We need a platform in the drone's nose for the flight controller and the identification beacon, 100 a year. It stands on four posts with M3 threads in their tops, on a rectangle 144 mm across the aircraft and 44 mm fore and aft. Take the middle of that rectangle as datum.

The controller (84 x 44 mm, 60 g) stands on four adhesive dampers, 10 mm across, at ±34 across and ±15 fore and aft. The beacon (8 g) sticks on a 16 x 22 mm foam pad, 57 mm to the left. Side walls stand at ±82.8 mm, and a spar's surface lies 33.5 mm behind the datum. It is sheltered from rain in there. Expect up to 2 g in flight. Every gram counts.

At 2 g the two units weigh about 1.3 N, so strength decides nothing here. What matters is a flat place for four dampers and a pad. A flat plate does that, laser-cut from 1.2 mm 5052 sheet with no folds.

It measures 156 x 56 mm, which leaves 6 mm from the centre of each 3.4 mm screw hole to the edge and clears the side walls by 4.8 mm and the spar by at least 5.5 mm. The middle carries nothing, so I cut a 50 x 34 mm window there. That takes out about 5 g and leaves about 23 g. The window's edge stays 5 mm from the dampers, so each one sticks on its full face. Outer corners have a 5 mm radius, the window's 8 mm.

The part in FreeCAD (millimetres):

```python
"""Avionics deck."""

import FreeCAD as App
import Part
from FreeCAD import Vector

SIDES = (-1, 1)
CORNERS = [(sx, sy) for sy in SIDES for sx in SIDES]
M3_CLEAR = 3.4
TRAY_T = 1.2
DECK_POSTS = [(sx * 72, -220 + sy * 22) for sx, sy in CORNERS]


def rounded_plate(length, width, r):
    plate = Part.makeBox(length, width, TRAY_T, Vector(-length / 2, -width / 2, 0))
    upright = [e for e in plate.Edges
               if abs(e.Vertexes[0].Z - e.Vertexes[-1].Z) > TRAY_T / 2]
    return plate.makeFillet(r, upright)


def holes(d, points):
    return [Part.makeCylinder(d / 2, TRAY_T, Vector(x, y, 0)) for x, y in points]


DECK_Y = sum(y for _, y in DECK_POSTS) / 4

deck = rounded_plate(156, 56, 5)
deck = deck.cut(rounded_plate(50, 34, 8))
for hole in holes(M3_CLEAR, [(x, y - DECK_Y) for x, y in DECK_POSTS]):
    deck = deck.cut(hole)

result = deck
Part.show(result)
```
